Each leg of a field carrier swings about a vertical axis at a corner of the deck. This fixed pin guides the top of the joint.

Heights are from the upper face of the frame's plate.

- Plate: steel, 20 mm thick, bored 150 mm, with six M10 threads on a 178 mm circle. The pin goes in from above.
- Needle bearing: inner ring 130 mm bore, 35 mm wide, centred 44.5 mm below the face. It must stay tight on the pin from −25 to 40 °C.
- Radial load at the bearing: 60 kN standing, up to 117 kN at peak wheel pull.
- A motor turns with the leg inside the pin. Its 103 mm brake reaches up to 31 mm below the face, and a 36 mm encoder to 22 mm below.
- Rain and snow must not get in from above.
- The pin is drawn to reach the motor's brake and encoder, and to take the leg out.
- Four per machine, 400 a year.

The pin has to be hollow below for the motor and closed above against rain, so I make it an upturned cup with a flange. It is turned from sawn 6061-T6 bar, pilot and bearing seat in one chucking so that they run true.

The bore is 116 mm, 6.5 mm clear of the brake all round. The wall at the bearing is then 7 mm. Its section of 2,725 mm² sees a peak shear of about 2 × 117,000 / 2,725 = 86 MPa, which the alloy carries.

Aluminium shrinks more than the steel ring: over 45 K, 130 × 11 × 10⁻⁶ × 45 = 0.06 mm. I therefore make the seat 130.1 mm, so about 0.04 mm of interference is left in the frost.

The 149.94 mm pilot fills the plate's whole thickness and takes the side load. The 200 × 12 mm flange closes the top, and six M10 screws hold it down. They also keep the pin upright: the load acts 34.5 mm below the middle of the plate, so it tilts the pin with 117 × 0.0345 = 4.0 kN m. The farthest screw stands 189 mm from the flange's edge, and the squares of all six distances add up to 83,800 mm², so it is pulled with about 4.0 × 10⁶ × 189 / 83,800 = 9 kN. A tightened 8.8 screw clamps with some 25 kN. Water creeps between bare metal faces, so the flange is set on flange sealant and the screws in threadlocker.

A plain flange would give no hold for drawing the pin: it lies flat on the plate, stuck down by its sealant. The flange therefore has two M10 threads right through, opposite each other on the 178 mm circle and midway between screw holes. Two of the six screws, turned into them, press on the plate and lift the pin. They are 30 mm long and the flange is 12 mm thick, so they raise it by 18 mm, and it can then be gripped under the flange and lifted out. In service an M10 × 10 set screw in threadlocker, flush with the flange's top, closes each thread against rain.

The model, in FreeCAD:

```python
"""Kingpin. Heights are from the ground: the upper face of the frame's plate lies at z = 1234 (CROWN_TOP)."""

import math
import FreeCAD as App
import Part
from FreeCAD import Vector

CLEAR = {3: 3.4, 4: 4.5, 5: 5.5, 6: 6.6, 8: 9, 10: 11, 12: 13.5, 16: 17.5, 18: 19}
DOWN = Vector(0, 0, -1)


def sin(angle):
    return math.sin(math.radians(angle))


def cos(angle):
    return math.cos(math.radians(angle))


def circle_of(diameter, count, z, start=0):
    """Points evenly spaced on a bolt circle."""
    return [Vector(diameter / 2 * cos(start + 360 * k / count), diameter / 2 * sin(start + 360 * k / count), z) for k in range(count)]


def chamfered(profile):
    """A profile's points, with each corner (r, z, size) broken by that size."""
    points = []
    for k, (r, z, *size) in enumerate(profile):
        for r1, z1, *_ in (profile[k - 1], profile[(k + 1) % len(profile)]) if size else ():
            share = size[0] / math.hypot(r1 - r, z1 - z)
            points.append((r + (r1 - r) * share, z + (z1 - z) * share))
        if not size:
            points.append((r, z))
    return points


def turned(profile):
    """A solid of revolution about z."""
    points = [Vector(r, 0, z) for r, z in chamfered(profile)]
    face = Part.Face(Part.makePolygon(points + points[:1]))
    return face.revolve(Vector(0, 0, 0), Vector(0, 0, 1), 360)


def drilled(at, d, depth):
    """The room that a group of holes takes."""
    return [Part.makeCylinder(d / 2, depth, point, DOWN) for point in at]


NA4826_BORE, NA4826_WIDTH = 130, 35
CROWN_Z = 1214
JAW = 20
KINGPIN_Z, KINGPIN_PILOT, KINGPIN_D, KINGPIN_CIRCLE = 1172, 150, 200, 178
CROWN_TOP = CROWN_Z + JAW
KINGPIN_TOP, KINGPIN_SEAT = CROWN_TOP + 12, NA4826_BORE / 2 + 0.05  # s6, as light metal needs in frost
KINGPIN_OUTSIDE = [(KINGPIN_SEAT, KINGPIN_Z, 1), (KINGPIN_SEAT, KINGPIN_Z + NA4826_WIDTH), (71, KINGPIN_Z + NA4826_WIDTH), (71, CROWN_Z - 4),
                   (KINGPIN_PILOT / 2 - 0.03, CROWN_Z - 4, 1), (KINGPIN_PILOT / 2 - 0.03, CROWN_TOP), (KINGPIN_D / 2, CROWN_TOP, 0.5), (KINGPIN_D / 2, KINGPIN_TOP, 2)]
KINGPIN_INSIDE = [(0, KINGPIN_TOP), (0, CROWN_TOP), (58, CROWN_TOP), (58, KINGPIN_Z, 0.5)]  # hollow, round the servo's brake
KINGPIN_HOLES = drilled(circle_of(KINGPIN_CIRCLE, 6, KINGPIN_TOP), CLEAR[10], KINGPIN_TOP - CROWN_TOP)
KINGPIN_JACKS = drilled(circle_of(KINGPIN_CIRCLE, 2, KINGPIN_TOP, 30), 10, KINGPIN_TOP - CROWN_TOP)  # two of the flange's screws, turned in here, lift the pin

result = turned(KINGPIN_OUTSIDE + KINGPIN_INSIDE).cut(KINGPIN_HOLES + KINGPIN_JACKS)
Part.show(result)
```
